This blade pushes reinforcing bar of 4 to 20 mm round a pin, with up to 9 kN, and in thin bar up to 1,000 times an hour. It is fixed to a steel holder on a turning disc. Datum: the disc's top face, its axis and the holder's left end. The holder's front face is 70 mm long, 82 mm high and lies 52 mm from the axis; the blade's working face must lie 38 mm from it. The holder has three M8 threads: one 40 mm from its left end and 64 mm up, two at 21 and 59 mm and 28 mm up. A weld with 8 mm legs fills the corner between the holder's front and the disc. Thin bar must not slip under the blade, and bars are stacked up to 80 mm high. Mill scale is always present. Blades wear and are replaced on site. 800 a year for new machines.

Scale and sliding bar wear the face, so I mill the blade from 42CrMo4 flat bar and harden it right through to 48 HRC. The distance between holder and working face fixes the thickness at 14 mm.

It is 80 mm long and 84 mm high, and sits 1 mm above the disc: it seats on the holder alone and never stands on the disc, and a 4 mm bar can't get under it. The lower back edge has an 8 mm chamfer, because otherwise it would stand on the holder's weld.

Three M8 cap screws hold it, so a worn blade comes off with one key. Their heads sink into counterbores 8.5 mm deep, half a millimetre below the face, where no bar catches them. Each counterbore has a 0.5 mm radius at its floor, since a sharp corner in hardened steel invites cracks. The upright edges of the working face are rounded by 2 mm so that they don't cut into the bar.

CAD program (CadQuery, mm):

```python
"""Disc blade. x runs from the holder's left end, y up from the blade's lower edge, which lies 1 mm above the disc; the working face is z = 0, with the metal behind it at z < 0."""

import cadquery as cq

EDGE_R = 2  # on the upright edges of the working face
BLADE_H = 84
DISC_BLADE_L = 80
DISC_BLADE_T = 14
DISC_BLADE_SCREWS, DISC_BLADE_SEAT = [(40, 63), (21, 27), (59, 27)], (15, 8.5)
WELD_RELIEF = 8  # on the disc blade's back, over the holder's weld


def counterbore(d, seat, t):
    """Through a hardened plate from z = 0, with a radius under the screw's head."""
    r = 0.5
    return (
        cq.Workplane("XZ")
        .lineTo(seat[0] / 2, 0)
        .lineTo(seat[0] / 2, -seat[1] + r)
        .tangentArcPoint((-r, -r), relative=True)
        .lineTo(d / 2, -seat[1])
        .lineTo(d / 2, -t)
        .lineTo(0, -t)
        .close()
        .revolve(360, (0, 0), (0, 1))
    )


screw_hole = counterbore(9, DISC_BLADE_SEAT, DISC_BLADE_T)
screw_holes = (
    cq.Workplane("XY")
    .pushPoints(DISC_BLADE_SCREWS)
    .eachpoint(lambda loc: screw_hole.val().moved(loc))
)

result = (
    cq.Workplane("XY", origin=(0, 0, -DISC_BLADE_T))
    .box(DISC_BLADE_L, BLADE_H, DISC_BLADE_T, centered=False)
    .edges("|X and <Y and <Z")
    .chamfer(WELD_RELIEF)
    .edges("|Y and >Z")
    .fillet(EDGE_R)
    .cut(screw_holes)
)
```
